- Ties the lower end of a wall's stiffening rib to the floor plate of a pallet magazine. The wall is lowered in from above and must come out again.
- Datum: the rib's edge next to a finger slot, at the wall's rear face.
- The rib is a 60 x 20 mm tube, 60 along the wall and 20 deep, standing from 0 to 60 mm.
- The floor plate is 10 mm thick, with an M8 thread 80 mm along and 13 mm out from the wall. It may be 4 mm off along the wall and 1 mm off across it.
- A stop block begins 107 mm along.
- A pallet pushing the wall with 1 kN at mid-height puts about 0.25 kN sideways on each foot.
- 480 a year, indoors.

The rib's thin tube cannot take a bolt at its end, so it gets a flat foot that reaches past it. Laser-cut S235, 8 mm thick, is welded under the rib.

The foot is 100 mm long, which leaves 20 mm beyond the bolt's centre and 7 mm to the stop block. At 26 mm wide it is centred on the thread and stands 6 mm past the rib. The bolt sits 20 mm from the rib's face, so an 18 mm flange head clears it by 11 mm.

The hole is a slot of 18 x 10 mm. An M8 bolt can shift 5 mm along the wall and 1 mm across, which covers the stated error. Clamping friction carries the 0.25 kN easily.

The part in CadQuery (millimetres):

```python
"""Rib foot, drawn about its middle.

The rib's edge next to the finger slot is at x = -50, the wall's rear face at y = -13 and the top of the floor plate at z = -4.
"""

import cadquery as cq

RIB_FOOT = (100, 26)
RIB_FOOT_T = 8
WALL_BOLT_AT = 80
WALL_BOLT_SLOT = (18, 10)
corner = 2

slot = (
    cq.Workplane("XY")
    .center(WALL_BOLT_AT - RIB_FOOT[0] / 2, 0)
    .slot2D(*WALL_BOLT_SLOT)
    .extrude(RIB_FOOT_T, both=True)
)

result = (
    cq.Workplane("XY")
    .box(*RIB_FOOT, RIB_FOOT_T)
    .edges("|Z")
    .fillet(corner)
    .cut(slot)
)
```
